Under each arm of a toy quadcopter this part closes the lead channel and the motor's pod, serves as the aircraft's foot, and backs up the motor when a propeller is pressed on or 10 N pushes down on the arm's end. With distances from the arm's fold axis and heights from the floor, in mm, the arm's underside is 6.9 wide at 18.3 high and starts at a hub of radius 4.8, whose 1.0 wall is cut away 4.8 wide toward the arm; a boss for a 1.4 screw is centred at 7.3 and ends at 8.85, and a rib begins at 10.1. The motor, 7.0 in diameter, stands at 21.4 and ends 11.95 high, with two 0.6 leads rising on its inner side, inside a pod of 9.2 with an outer notch 1.7 wide at its floor, 19.8 high; yearly need 800,000.

One screw near the fold can't hold the far end, so the outer end snaps into the pod's notch. The hook stands on two legs, 1.2 thick and 8 long to the barb. The barb is 1.5 wide and bites about 0.7, which strains the legs some 2 % as it passes: acceptable in ABS for a snap made once.

A key 0.8 high fits between boss and rib with 0.05 at each side. It keeps the cover from sliding outward, which would draw the barb out of its notch.

The cup is 9.4 across, with a duct 2.2 wide for the leads. Two ledges end 0.2 under the motor, so a push that shifts the motor in its press fit ends on them and goes down through the foot. A tongue closes the gap in the hub's wall.

It is injection moulded; a blade of the tool's lower half rises between the legs and forms the barb's underside without a slide.

The model, in CadQuery:

```python
"""Arm cover."""

import math
import cadquery as cq

WALL, THIN = 1.0, 0.95
DRAFT, FINE_DRAFT, SHUT_DRAFT = 1.0, 0.6, 3.0  # the last where the halves of a mould shut on each other
INSIDE_R = 0.3
ARM_L = 21.4
LEAD_IN = 0.3
CLEAR_D = 1.6
BOSS_D = 3.0
HUB_R = 4.8
SKIRT_T = 1.0
BEAM_W = 6.9
ARM_SEAM_Z = 18.3
BEAM_WALL, COVER_T, COVER_SCREW_X = 1.05, 1.05, 7.3
LEAD_GRIP_X = 10.6
COVER_KEY_W, COVER_KEY_H, COVER_KEY_DRAFT = 2.4, 0.8, 10  # on the cover, between the arm's rib at LEAD_GRIP_X, which grips the leads, and the screw's boss
POD_TOP_Z = 29.5
POD_TOP_T = 1.05
NOTCH_R = 3.1
OUTER_NOTCH_Z = 19.8
CUP_D, CUP_FLOOR_Z, LEDGE_R, LEDGE_PLAY = 9.4, 9.5, 2.3, 0.2
DUCT_W, DUCT_R = 2.2, 4.9  # way for the motor's leads
FOOT_ROOT_D, FOOT_TIP_D = 4.8, 3.4
HOOK_W, HOOK_T, HOOK_SLOT, HOOK_R, HOOK_ROOT_Z, HOOK_WINDOW = 4.8, 1.2, 1.7, 4.42, 12.0, 5.6
BARB_R, BARB_W, BARB_H, BARB_Z, BARB_LAND, RAMP_R = 3.9, 1.5, 1.9, OUTER_NOTCH_Z + 0.15, 0.3, 4.9
MOTOR_D = 7.0
MOTOR_L = 16.5
MOTOR_Z = POD_TOP_Z - POD_TOP_T
MOTOR_FOOT_Z = MOTOR_Z - MOTOR_L


def lean(height, degrees=FINE_DRAFT):
    return height * math.tan(math.radians(degrees))


def oblong(x0, x1, y0, y1, z, radius=0):
    corners = [(x0, y0, z), (x1, y0, z), (x1, y1, z), (x0, y1, z)]
    wire = cq.Wire.makePolygon([cq.Vector(*p) for p in corners], close=True)
    return wire.fillet2D(radius, wire.Vertices()) if radius else wire


def disc(x, y, z, d):
    return cq.Wire.makeCircle(d / 2, cq.Vector(x, y, z), cq.Vector(0, 0, 1))


def drafted(wire, height, draft=FINE_DRAFT):
    """A level outline raised by height (lowered, if negative); it narrows on the way, or widens if the draft is negative."""
    far = wire.offset2D(-lean(abs(height), draft), "intersection")[0]
    return cq.Workplane(obj=cq.Solid.makeLoft([wire, far.translate(cq.Vector(0, 0, height))], True))


def cover_room():
    """The inside of cup, duct and foot."""
    depth = ARM_SEAM_Z - CUP_FLOOR_Z
    # ledges under the motor
    ledge = drafted(oblong(ARM_L - WALL / 2, ARM_L + WALL / 2, LEDGE_R, CUP_D, MOTOR_FOOT_Z - LEDGE_PLAY), CUP_FLOOR_Z - MOTOR_FOOT_Z, -DRAFT)
    foot_room = (
        cq.Workplane("XZ", origin=(ARM_L, 0, 0))
        .polyline([(0, CUP_FLOOR_Z), (FOOT_ROOT_D / 2 - THIN, CUP_FLOOR_Z), (FOOT_TIP_D / 2 - THIN, FOOT_TIP_D / 2), (0, FOOT_TIP_D / 2)])
        .close()
        .revolve(360, (0, 0), (0, 1))
    )
    return (
        drafted(disc(ARM_L, 0, ARM_SEAM_Z, MOTOR_D + 0.3), -depth)
        .union(drafted(oblong(ARM_L - DUCT_R, ARM_L, -DUCT_W / 2, DUCT_W / 2, ARM_SEAM_Z, INSIDE_R + 0.2), -depth))
        .faces("<Z")
        .edges()
        .fillet(INSIDE_R)
        .cut(ledge)
        .cut(ledge.mirror("XZ"))
        .union(foot_room)
    )


def hook_slot():
    """The slot under the hook's barb."""
    return drafted(oblong(ARM_L + BARB_R - LEAD_IN, ARM_L + CUP_D, -HOOK_SLOT / 2, HOOK_SLOT / 2, BARB_Z), -BARB_Z, -SHUT_DRAFT)


def hook_window():
    """The opening in the cup that frees the hook's legs."""
    return drafted(oblong(ARM_L + LEDGE_R, ARM_L + CUP_D, -HOOK_WINDOW / 2, HOOK_WINDOW / 2, HOOK_ROOT_Z), ARM_SEAM_Z - HOOK_ROOT_Z, -SHUT_DRAFT)


base_z, top_z, x0 = CUP_FLOOR_Z - THIN, BARB_Z + BARB_H, ARM_L + HOOK_R
cup = (
    drafted(disc(ARM_L, 0, ARM_SEAM_Z, CUP_D), base_z - ARM_SEAM_Z, DRAFT)
    .union(drafted(oblong(ARM_L - DUCT_R - THIN - 0.05, ARM_L, -DUCT_W / 2 - WALL, DUCT_W / 2 + WALL, ARM_SEAM_Z, 0.9), base_z - ARM_SEAM_Z))
    .faces("<Z")
    .edges()
    .fillet(0.6)
)
foot = (
    cq.Workplane(obj=cq.Solid.makeCone(FOOT_TIP_D / 2 - 0.1, FOOT_ROOT_D / 2, base_z, cq.Vector(ARM_L, 0, 0)))
    .faces("<Z")
    .edges()
    .fillet(1.2)
)
plate = (
    cq.Sketch()
    .push([(ARM_L / 2, 0)])
    .rect(ARM_L, BEAM_W)
    .reset()
    .circle(HUB_R + 0.15, mode="s")
    .push([(HUB_R, 0)])
    .rect(2 * HUB_R, BEAM_W - 2 * BEAM_WALL - 0.2)  # tongue that closes the drum
    .reset()
    .circle(HUB_R - SKIRT_T + 0.2, mode="s")
    .push([(COVER_SCREW_X, 0)])
    .circle(CLEAR_D / 2, mode="s")
    .reset()
    .clean()
)
cover = cq.Workplane("XY", origin=(0, 0, ARM_SEAM_Z)).placeSketch(plate).extrude(-COVER_T).union(cup).union(foot)
# key that keeps the cover from sliding out, and so the barb in its notch
cover = cover.union(
    drafted(oblong(COVER_SCREW_X + BOSS_D / 2 + 0.1, LEAD_GRIP_X - WALL / 2 - 0.05, -COVER_KEY_W / 2, COVER_KEY_W / 2, ARM_SEAM_Z), COVER_KEY_H, COVER_KEY_DRAFT)
)
cover = cover.cut(hook_window())
# hook: a root, two legs and a barb that catches in the pod's outer notch
root = drafted(oblong(ARM_L + NOTCH_R, x0 + HOOK_T, -HOOK_W / 2, HOOK_W / 2, HOOK_ROOT_Z), CUP_FLOOR_Z - HOOK_ROOT_Z, DRAFT)
legs = drafted(oblong(x0, x0 + HOOK_T, -HOOK_W / 2, HOOK_W / 2, HOOK_ROOT_Z), top_z - HOOK_ROOT_Z)
barb = cq.Workplane("XY", origin=(ARM_L + BARB_R, 0, BARB_Z)).box(RAMP_R - BARB_R, BARB_W, BARB_H, centered=(False, True, False))
lead_in = (
    cq.Workplane("XZ")
    .polyline([(ARM_L + BARB_R, BARB_Z + BARB_LAND), (ARM_L + RAMP_R, top_z), (ARM_L + BARB_R, top_z)])
    .close()
    .extrude(HOOK_W, both=True)
)
cover = cover.union(root).union(legs).union(barb).cut(lead_in)
cover = cover.cut(cover_room()).cut(hook_slot())

result = cover
```
